We need a corner leg for a bolted cutting table, 300 a year. One design must fit three of the corners.

Measure from the floor (z) and from the leg's outside vertical edge (u), along both outer faces.

- Upper frame angles lie against the inside of both faces: M8 at u = 42 and 143, z = 752 and 778.
- Lower braces do the same at u = 42: z = 128 and 150 on the end face, 106 and 128 on the side face.
- A rail bracket shares the upper bolts outside the end face and brings 0.5 kN, 85 mm beyond the side face.
- On some legs a tray arm bears on the side face, u = 24 to 64, z = 610 to 792.
- Wall panels behind the leg begin at u = 56 (end) and 61 (side), from z = 143 up. Their edges must be covered.

Take 2.7 kN down. The torch lift passes overhead at z = 880. Expect sparks, grinding dust and knocks from sheets.

The leg has to join two walls at a right angle, so it is one plate folded along its height. It is 6 mm S235, laser-cut, bent to an inside radius of 8 and powder coated.

Both flanges have the same outline and the same seven 9 mm holes. Each therefore takes either brace, and the piece fits any of the three corners simply by turning it.

The flanges are 172 wide, which leaves 29 mm beyond the outer bolts and covers the panel edges well. They narrow to 105 at the floor. The height of 815 leaves 37 mm above the top bolts and stays 65 below the passing lift.

Strength is not the issue: at the foot the section is about 1200 mm², so 2.7 kN gives 2.3 MPa. The thickness serves the bolted joints and the knocks.

The part in CadQuery (millimetres):

```python
"""Corner leg."""

import cadquery as cq

PLATE, PLATE_R = 6, 8  # the leg's thickness and its inside bend radius
PLATE_BEND = PLATE + PLATE_R
CLEAR = {3: 3.4, 4: 4.5, 5: 5.5, 6: 6.6, 8: 9, 10: 11}  # ISO 273 medium clearance holes
LEG_H = 815
LEG_W, LEG_FOOT, LEG_KNEE = 172, 105, 195
BOLT_IN = (42, 143)  # bolt columns, from the leg's corner
BOLT_Z = (752, 778)
BRACE_BOLT_Z = (106, 128, 150)  # side braces take the lower two, cross braces the upper two


def outline(corners):
    """A flat shape through corners (x, y) or (x, y, radius)."""
    points = [c[:2] for c in corners]
    shape = cq.Sketch().polygon(points + points[:1])
    for x, y, radius in [c for c in corners if len(c) == 3]:
        shape = shape.vertices(cq.selectors.NearestToPointSelector((x, y, 0))).fillet(radius).reset()
    return shape


LEG_FACE = [(PLATE_BEND, 0), (LEG_FOOT, 0, 6), (LEG_W, LEG_KNEE, 150), (LEG_W, LEG_H, 10), (PLATE_BEND, LEG_H)]
LEG_HOLES = [(u, z) for u in BOLT_IN for z in BOLT_Z] + [(BOLT_IN[0], z) for z in BRACE_BOLT_Z]

face = outline(LEG_FACE).push(LEG_HOLES).circle(CLEAR[8] / 2, mode="s").reset()

bend = (
    cq.Workplane("XY")
    .center(PLATE_BEND, PLATE_BEND)
    .circle(PLATE_BEND)
    .circle(PLATE_R)
    .extrude(LEG_H)
    .intersect(cq.Workplane("XY").box(PLATE_BEND, PLATE_BEND, LEG_H, centered=False))
)

result = (
    cq.Workplane("XZ")
    .placeSketch(face)
    .extrude(-PLATE)
    .union(bend)
    .union(cq.Workplane("YZ").placeSketch(face).extrude(PLATE))
)
```
